Needed 1,000 times a year, the skull is the rear half of a humanoid's head, and the face and both ears hang on it. Counted from the point on the flat plane between the halves, at the head's middle and the cameras' height, a sheet carrier inside has its rear face 36.9 mm back, with M3 nuts 14 mm to each side, 12 mm up and 12 mm down; the face's screw bosses end 16 mm in front of the plane, at 48 mm out and 26 mm up and at 35 mm out and 73 mm up, for 2.2 mm tapping screws 13 mm long with 2.2 mm of plastic under the head; and the 49 mm ears sit 57 mm out and 9 mm up, their tops leaning 7° outward. A computer reaches 30 mm back and 39 mm up, the neck it turns on ends 43 mm down, and the tool should open straight.

I mould it in PC-ABS with a 2.4 mm wall, drawn straight to the rear, and gate it in the seam at the crown, where the face meets it.

It is held from behind by four M3 screws. Their 9.3 mm bosses run in from the skin to the carrier, and the heads sink into wells, onto 2.2 mm of plastic. The nuts are in the carrier, so the skull comes off without reaching inside.

For the face, four slim posts stand out 16 mm past the parting. They start at 4.6 mm and thicken by 0.6° toward the root, which is also their draft. A cored pilot of about 1.8 mm, 12.5 mm deep, takes the 10.8 mm of screw that passes the face. Behind the parting it is another 30 to 40 mm to the skin. Solid rods would be up to 5.8 mm thick there, on a 2.4 mm wall, which would leave sink marks outside and cool slowly. So each post stands on a tube, 8.8 mm across at the parting, round a 6 mm well that is sunk from behind and stops 2 mm short of the parting. Both widen by 0.7° a side toward the skin, which keeps the tube's wall at 1.4 mm and lets the tool open straight. The 5.5 mm that stay solid between pilot and well touch no skin, and at the temples the tubes pass 1.4 mm inside the ears. Four more holes show from behind.

The lower edge is cut to a line that rises to the rear, where it passes about 2 mm above the neck. Each side has half of an ear's round seat. A shallow groove runs down from each temple.

The part in CadQuery (millimetres):

```python
"""Skull shell. The brief's datum lies at x 0, y -2, z 380; +y is to the rear and +z is up."""

import math
import cadquery as cq

LEFT, RIGHT = 1, -1
SHELL = 2.2
DRAFT = 1.5
CLEAR = {2: 2.4, 2.2: 2.5, 2.9: 3.3, 2.5: 2.9, 3: 3.4, 4: 4.5, 6: 6.6}
FAR = 600


def sin(angle):
    return math.sin(math.radians(angle))


def cos(angle):
    return math.cos(math.radians(angle))


def tan(angle):
    return math.tan(math.radians(angle))


def running(steps):
    """The distance run at the start and after each step."""
    run = [0]
    for step in steps:
        run.append(run[-1] + step)
    return run


def reached(run, s):
    """The index of the last distance in run that is not beyond s."""
    return sum(r <= s for r in run) - 1


def even(rows, count):
    """Rows at even steps, on curves that pass through the given ones and never overshoot them."""
    steps = [math.hypot(b[0] - a[0], max(abs(v - u) for u, v in zip(a[1:3], b[1:3]))) for a, b in zip(rows, rows[1:])]
    rates = [[(v - u) / h for u, v in zip(a, b)] for a, b, h in zip(rows, rows[1:], steps)]
    slopes = [rates[0], *([2 * p * q / (p + q) if p * q > 0 else 0 for p, q in zip(a, b)] for a, b in zip(rates, rates[1:])), rates[-1]]
    run, out = running(steps), []
    for i in range(count):
        s = i * run[-1] / (count - 1)
        k = min(reached(run, s), len(steps) - 1)
        t, h = (s - run[k]) / steps[k], steps[k]
        out.append([(1 + 2 * t) * (1 - t) ** 2 * a + t * (1 - t) ** 2 * h * p + t * t * (3 - 2 * t) * b + t * t * (t - 1) * h * q for a, b, p, q in zip(rows[k], rows[k + 1], slopes[k], slopes[k + 1])])
    return out


def spaced(fine, count):
    """Points along a fine polyline, closer together where it bends."""
    ways = [math.atan2(b[1] - a[1], b[0] - a[0]) for a, b in zip(fine, fine[1:])]
    turns = [0, *(abs(math.remainder(b - a, math.tau)) for a, b in zip(ways, ways[1:]))]
    lengths = [math.dist(a, b) for a, b in zip(fine, fine[1:])]
    total = sum(lengths)
    run = running(step / total + turn / 12 for step, turn in zip(lengths, turns))
    spots = [(reached(run, s := run[-1] * k / count), s) for k in range(1, count)]
    return [fine[0], *(tuple(a + (b - a) * (s - run[i]) / (run[i + 1] - run[i]) for a, b in zip(fine[i], fine[i + 1])) for i, s in spots), fine[-1]]


def arch(low, high, rise, across, up):
    """Half a section, from low to high and rise tall. Fullness across and up: 2 is an ellipse, 4 nearly square."""
    mid, half = (low + high) / 2, (high - low) / 2
    fine = [(mid - math.copysign(half, 90 - a) * abs(cos(a)) ** (2 / across), rise * abs(sin(a)) ** (2 / up)) for a in range(1, 180)]
    return spaced([(low, 0), *fine, (high, 0)], 20)


def skin(sections, place, wall=0):
    """Half a body, lofted through sections (s, [(u, h), ...]); place turns s, u, h into a point, and h = 0 is the parting.
    It leans in from the parting by DRAFT and runs on past it; wall gives the room inside."""
    grid = [[cq.Vector(s, u, h) for u, h in points] for s, points in sections]
    wires = []
    for i, row in enumerate(grid):
        before, after, top, moved = grid[max(i - 1, 0)], grid[min(i + 1, len(grid) - 1)], max(p.z for p in row), []
        for j, p in enumerate(row):
            along_row = row[j + 1] - row[j - 1] if 0 < j < len(row) - 1 else cq.Vector(0, 0, 1 if j == 0 else -1)
            normal = (after[j] - before[j]).cross(along_row).normalized()
            moved.append(p - normal * (wall + tan(DRAFT) * p.z * (1 - p.z / top) ** 2))
        moved = [moved[0] * 2 - moved[1], *moved, moved[-1] * 2 - moved[-2]]
        if i in (0, len(grid) - 1):
            moved = [cq.Vector(moved[1].x, p.y, p.z) for p in moved]
        points = [cq.Vector(*place(p.x, p.y, p.z)) for p in moved]
        curve = cq.Edge.makeSpline(points, parameters=list(range(len(points))))
        wires.append(cq.Wire.assembleEdges([curve, cq.Edge.makeLine(points[-1], points[0])]))
    return cq.Workplane(obj=cq.Solid.makeLoft(wires))


def score(body, line, wide, deep):
    """A V groove along a line in x and z, in a skin that faces back."""
    points = [tuple(a + (b - a) * k / count for a, b in zip(start, end)) for start, end in zip(line, line[1:]) for count in [math.ceil(math.dist(start, end) / 5)] for k in range(count)] + [line[-1]]
    spots = [cq.Vector(x, z, 0) for x, z in points]
    ends = [spots[0] * 2 - spots[1], *spots, spots[-1] * 2 - spots[-2]]
    face, sections = body.faces(">Y").val(), []
    for a, b, c in zip(ends, ends[1:], ends[2:]):
        side = cq.Vector(0, 0, 1).cross((b - a).normalized() + (c - b).normalized()).normalized() * (wide / 2)
        ray = cq.Edge.makeLine(cq.Vector(b.x, HEAD_PARTING, b.y), cq.Vector(b.x, 100, b.y))
        on = cq.Vector(b.x, max(v.Y for v in ray.intersect(body.val()).Vertices()), b.y)
        normal = face.normalAt(on)
        root = on - cq.Vector(0, deep / abs(normal.y), 0)
        mouth = [cq.Vector(p.x, on.y - ((p.x - b.x) * normal.x + (p.y - b.y) * normal.z) / normal.y, p.y) for p in (b + side, b - side)]
        sections.append(cq.Wire.makePolygon([root, *(root + (p - root) * 1.8 for p in mouth)], close=True))
    return cq.Workplane(obj=cq.Solid.makeLoft(sections, True))


def along(spots, start, end, d, taper):
    """Pins or bosses toward the rear, at spots in x and z; they have their diameter at the start and widen by the taper."""
    end_d = d + 2 * (end - start) * tan(taper)
    return cq.Workplane().newObject([cq.Solid.makeCone(d / 2, end_d / 2, end - start, cq.Vector(x, start, z), cq.Vector(0, 1, 0)) for x, z in spots])


HEAD_PARTING = -2
HEAD_ROWS = [
    (304, 24, -56, 24, 2.6, 2.6),
    (313, 28, -66.6, 28, 2.6, 2.6),
    (326, 34, -68.6, 35, 2.2, 2.5),
    (342, 39.3, -71.6, 41.5, 1.9, 2.7),
    (360, 48.5, -74.5, 50, 1.55, 2.5),
    (376, 55, -74, 60, 1.6, 2.4),
    (394, 58.5, -73, 66, 2.1, 2.3),
    (412, 61, -71, 69, 2.3, 2.3),
    (428, 59.5, -69, 67, 2.3, 2.3),
    (440, 55.5, -65, 62, 2.25, 2.25),
    (452, 47.5, -57, 53, 2.15, 2.15),
    (462, 37.5, -45, 41, 2.1, 2.1),
    (470, 24, -29, 25, 2, 2),
    (474, 12, -16, 12, 2, 2),
    (475.3, 3, -5.5, 1.5, 2, 2),
]


def head_skin(wall=0):
    sections = [(z, arch(-half, half, back - HEAD_PARTING, 2.1, 2.1)) for z, half, front, back, across, up in even(HEAD_ROWS, 30)]
    return skin(sections, lambda s, u, h: (u, HEAD_PARTING + h, s), wall)


FRAME_T = 1.9
HEAD_WALL = 2.4
JAW_LINE = [(-80, 305), (-58, 308.5), (-35, 320), (-11, 331), (4, 338.4), (90, 340)]
SKULL_LINE = [(58.6, 418), (56.8, 411), (58.2, 406)]
TEMPLE = (48, -51.5, 406)
CROWN_SCREW = (35, -37, 453)
EAR, EAR_R, EAR_TILT = (57, HEAD_PARTING, 389), 24.5, 7
CARRIER_BACK = 33
SKULL_SCREWS = [(x, z) for x in (-14, 14) for z in (368, 392)]
HEAD_SCREWS = [(side * x, z) for side in (LEFT, RIGHT) for x, y, z in (TEMPLE, CROWN_SCREW)]

screw_foot = CARRIER_BACK + FRAME_T
post_foot = HEAD_PARTING - 16

# The outside, with its score lines, the wells for the screw heads and the cut along the jaw
body = head_skin()
outside = body
for side in (LEFT, RIGHT):
    outside = outside.cut(score(body, [(side * x, z) for x, z in SKULL_LINE], 0.9, 0.6))
outside = (
    outside
    .cut(along(SKULL_SCREWS, screw_foot + SHELL, screw_foot + 56, 5.5 + 0.6, 0.7))
    .cut(along(HEAD_SCREWS, HEAD_PARTING + 2, HEAD_PARTING + 80, 6, 0.7))
    .cut(cq.Workplane("YZ").polyline([*JAW_LINE, (90, 295), (-80, 295)]).close().extrude(70, both=True))
)

# The room inside, with the ear seats and less the screw bosses
room = head_skin(HEAD_WALL)
for side in (LEFT, RIGHT):
    ear = cq.Plane(origin=(side * EAR[0], *EAR[1:]), xDir=(0, 1, 0), normal=(side * cos(EAR_TILT), 0, -sin(EAR_TILT)))
    room = room.union(cq.Workplane(ear).workplane(offset=-9).circle(EAR_R + 0.05).extrude(15))
# Behind the parting each of the head screws' bosses stands on a tube round a well from outside, so that no thick root marks the skin.
room = (
    room
    .cut(along(SKULL_SCREWS, screw_foot, screw_foot + 36, 5.5 + 3.8, 0.7))
    .cut(along(HEAD_SCREWS, HEAD_PARTING - 1, HEAD_PARTING + 60, 8.8, 0.7))
)

screw_holes = (
    cq.Workplane("XZ", origin=(0, screw_foot - 1, 0))
    .pushPoints(SKULL_SCREWS)
    .circle(CLEAR[3] / 2)
    .extrude(-(SHELL + 2))
)

shell = (
    outside
    .cut(room)
    .cut(screw_holes)
    .cut(cq.Workplane("XZ", origin=(0, HEAD_PARTING, 0)).rect(2 * FAR, 2 * FAR).extrude(FAR))
    # Posts beyond the parting, with cored pilot holes
    .union(along(HEAD_SCREWS, post_foot, HEAD_PARTING, 2 * 2.2 + 0.2, 0.6))
    .cut(along(HEAD_SCREWS, post_foot - 1, post_foot + 12.5, 0.8 * 2.2, -0.5))
)

result = shell
```
